A fan behind a servo motor must blow along the motor's body, not past it. Design one half of the shroud; two identical halves enclose the motor. Datum is the motor's flange face, on its axis.

The body is 196 mm square with its corners cut by 34, and ends at 385 mm. Four pads, 104 mm wide, stand 214.8 mm across flats from 223 to 381 mm. On two opposite pads M8 threads lie on the centre line at 237 and 289 mm. On the other two they lie at 244 mm, 40 to each side, and at 367 mm on the centre line. The 172 mm fan sits from 470 to 521 mm. A grille of the same outline will be welded on at 531.5 mm.

Plugs occupy the first 48 mm; their outlets and cables run on toward the fan, all over one flat side and more than 115 mm out from the axis. The mounting screws, on the diagonals of a 215 circle, must stay uncovered. Six hundred halves a year.

The shroud carries only air, so it is 1.5 mm DC01, laser cut flat and bent. At 600 a year that needs no tooling of its own.

The outline is 218 mm square with corners cut by 36. Inside it measures 215, which slips over the pads and leaves 9.5 mm for air along each side of the body. A half then needs just four 45° bends, with an inner radius of one thickness. Each half stops 0.3 mm short of the middle, so that two never jam at the seam.

It starts at 55 mm, clear of the plugs. Its flat sides stand 109 mm from the axis, so it passes 6 mm under the outlets and cables. On both diagonals a notch 26 wide and 140 long opens over the mounting screws. Holes of 9 mm meet the M8 threads; those at 367 mm are half holes, so one screw there holds both halves together.

Round the 172 mm fan the shroud leaves 21.5 mm open at the flats, about 20,500 mm² in all and several times the way past the pads. Left open, that would let much of the air turn back round the fan. So a self-adhesive ring of soft foam, 170 mm outside, 148 mm inside and 15 mm thick, goes on the back of the fan's frame, over the heads of its screws. The grille stands 10.5 mm behind the fan and squeezes the ring by 4.5 mm when the shroud is slid on. Its slots lie inside the ring, so the fan draws from outside and its air goes along the body.

The model, in FreeCAD:

```python
"""Shoulder cowl half."""

import FreeCAD as App
import Part
from FreeCAD import Vector
from math import cos, pi, tan

CLEAR = {3: 3.4, 4: 4.5, 5: 5.5, 6: 6.6, 8: 9, 10: 11, 12: 13.5, 14: 15.5, 16: 17.5, 20: 22}
COWL_CORNER, COWL_FROM, COWL_TO, COWL_SHEET, COWL_GAP = 36, 55, 531.5, 1.5, 0.6
COWL_NOTCH, COWL_SCREW_Y, COWL_SCREW_Z, COWL_SEAM_Z, COWL_EYES = (26, 140), 40, 244, 367, (237, 289)


def octagon(size, corner, r):
    a, b = size / 2, size / 2 - corner
    corners = [Vector(u, v, COWL_FROM) for u, v in
               ((a, -b), (a, b), (b, a), (-b, a), (-a, b), (-a, -b), (-b, -a), (b, -a))]
    prism = Part.Face(Part.makePolygon(corners + corners[:1])).extrude(Vector(0, 0, COWL_TO - COWL_FROM))
    return prism.makeFillet(r, [e for e in prism.Edges if e.BoundBox.ZLength > 1])


size = 218

facet = (size - COWL_CORNER) * cos(pi / 4)
# the grille on the COWL_TO end squeezes the foam ring on the fan
cowl = octagon(size, COWL_CORNER, 2 * COWL_SHEET)
cowl = cowl.cut(octagon(size - 2 * COWL_SHEET, COWL_CORNER - COWL_SHEET * (1 - tan(pi / 8)), COWL_SHEET))
cowl = cowl.common(Part.makeBox(2 * size, size, COWL_TO - COWL_FROM, Vector(-size, COWL_GAP / 2, COWL_FROM)))

# notches over the motor's screws
x, r = facet - 4, COWL_NOTCH[0] / 2
top = COWL_FROM + COWL_NOTCH[1]
p1, p2 = Vector(x, -r, 0), Vector(x, -r, top - r)
p3, p4 = Vector(x, r, top - r), Vector(x, r, 0)
profile = Part.Wire([
    Part.LineSegment(p1, p2).toShape(),
    Part.Arc(p2, Vector(x, 0, top), p3).toShape(),
    Part.LineSegment(p3, p4).toShape(),
    Part.LineSegment(p4, p1).toShape(),
])
notch = Part.Face(profile).extrude(Vector(8, 0, 0))
for angle in (45, 135):
    cowl = cowl.cut(notch.rotated(Vector(0, 0, 0), Vector(0, 0, 1), angle))

for y, z in ((COWL_SCREW_Y, COWL_SCREW_Z), (0, COWL_SEAM_Z)):
    cowl = cowl.cut(Part.makeCylinder(CLEAR[8] / 2, 2 * size, Vector(-size, y, z), Vector(1, 0, 0)))
for z in COWL_EYES:
    cowl = cowl.cut(Part.makeCylinder(CLEAR[8] / 2, 2 * size, Vector(0, -size, z), Vector(0, 1, 0)))

result = cowl.removeSplitter()
Part.show(result)
```
